A cabinet bay 800 mm wide and 2,000 mm high needs a closed back that keeps out dust and hose water; the cabinet stands against a wall, and three bays make 300 backs a year. Taking the middle of the frame's rear face as datum, a sealing lip ends in that face along a rectangle with its outer sides at 376.5 mm left and right and 982.5 mm up and down, and must press into a foam strip 8.5 mm thick by 25 to 40 %. Outside the lip lies a recess 25 mm deep, whose floor has holes for tapping screws of 5.5 mm at 388 mm to each side, at mid-height and 810 mm above and below; the roof's edge hangs into it, 11.5 mm in from the rear face, to 13.5 mm below the frame's top, and the next bay's back follows at a pitch of 810 mm. The bays hold up to 650 V, so the back must take its earth from the frame through its screws.

The panel must press a long seal with only three screws a side, and those screws should not open a way into the bay. So I make it a pan whose long sides reach past the lip into the recess and end in outward wings. The screws then sit outside the seal. Their holes in the recess lead into the hollow upright, which is open to the bay, so all six screws must be in to keep water out.

The pan's inner face stands 6 mm off the lip, which squeezes the foam from 8.5 to 6 mm, or 29 %. Its long sides are 32.5 mm deep and keep the edges straight over the 810 mm between screws. Flanges of 15.5 mm stiffen top and bottom. The long sides end 1 mm below the roof's edge, and the wings span 796 mm, which leaves 14 mm to the next panel.

The material is 1.5 mm steel, laser-cut, folded on a long brake and powder-coated. The wings are masked round the screw holes on both faces, so that bare metal carries the earth. The six holes of 6.5 mm come within 2 mm of a bend, where folding would pull them oval, so they are drilled afterwards.

The model, in build123d:

```python
"""Rear panel."""

import math
from build123d import *

SHEET = 1.5  # frame sections and panels
LONG_R = 2  # inside radius of the long folds in uprights, panels and stiffeners
RELIEF = 0.5  # corner notches reach past the bend zone
RECESS_Y = 25
CLEAR = 6.5
RECESS_HOLE_X = 388
STRAP_LEVELS = (-810, 0, 810)  # heights of the screws, from mid-height
REAR_W = 762
REAR_H = 1980
DOOR_W = 796
DOOR_D = 16
DOOR_T = 2
DOOR_OUT = -DOOR_D / 2
DOOR_IN = DOOR_OUT + DOOR_T
CUT = Mode.SUBTRACT


def level(z):
    """Sketch plane in x and y; it extrudes upward."""
    return Plane.XY.offset(z)


def facing(y):
    """Sketch plane in x and z; it extrudes toward -y, out of the cabinet's back."""
    return Plane.XZ.offset(-y)


def flank(x):
    """Sketch plane in y and z; it extrudes to the right."""
    return Plane.YZ.offset(x)


def span(size, middle=0):
    return middle - size / 2, middle + size / 2


def grid(us, vs):
    return [(u, v) for u in us for v in vs]


def flat(size, t):
    """What is left of an outside size between two bends and their reliefs."""
    return size - 4 * t - 2 * RELIEF


def rounds(plane, points, d, depth, mode=Mode.ADD):
    with BuildSketch(plane) as circles:
        with Locations(*points):
            Circle(d / 2)
    extrude(circles.sketch, depth, dir=plane.z_dir, mode=mode)


def holes(plane, points, d, depth):
    rounds(plane, points, d, depth, CUT)


def folded(plane, points, t, length, r=None):
    """Sheet along a middle line, bent at inside radius r (one thickness if left out), half its length to each side of the plane."""
    with BuildSketch(plane.offset(-length / 2)) as section:
        with BuildLine():
            FilletPolyline(*points, radius=(r or t) + t / 2)
        trace(line_width=t)
    extrude(section.sketch, length, dir=plane.z_dir)


def channel(width, back, tip, t):
    """Middle line of a U of that outside width, from the outside of its back to the tips of its legs."""
    u, v = (width - t) / 2, back + math.copysign(t / 2, tip - back)
    return [(-u, tip), (-u, v), (u, v), (u, tip)]


def swapped(points):
    return [(v, u) for u, v in points]


REAR_SCREWS = grid(span(2 * RECESS_HOLE_X), STRAP_LEVELS)

flange = RECESS_Y - SHEET / 2
with BuildPart() as panel:  # a pan whose long sides are screwed into the recess
    folded(level(0), [(-DOOR_W / 2, flange), *channel(REAR_W, DOOR_IN - SHEET, flange, SHEET), (DOOR_W / 2, flange)], SHEET, flat(REAR_H, LONG_R), LONG_R)
    folded(flank(0), swapped(channel(REAR_H, DOOR_IN - SHEET, DOOR_D / 2, SHEET)), SHEET, flat(REAR_W, LONG_R), LONG_R)
    holes(facing(RECESS_Y), REAR_SCREWS, CLEAR, SHEET)

result = panel.part
```
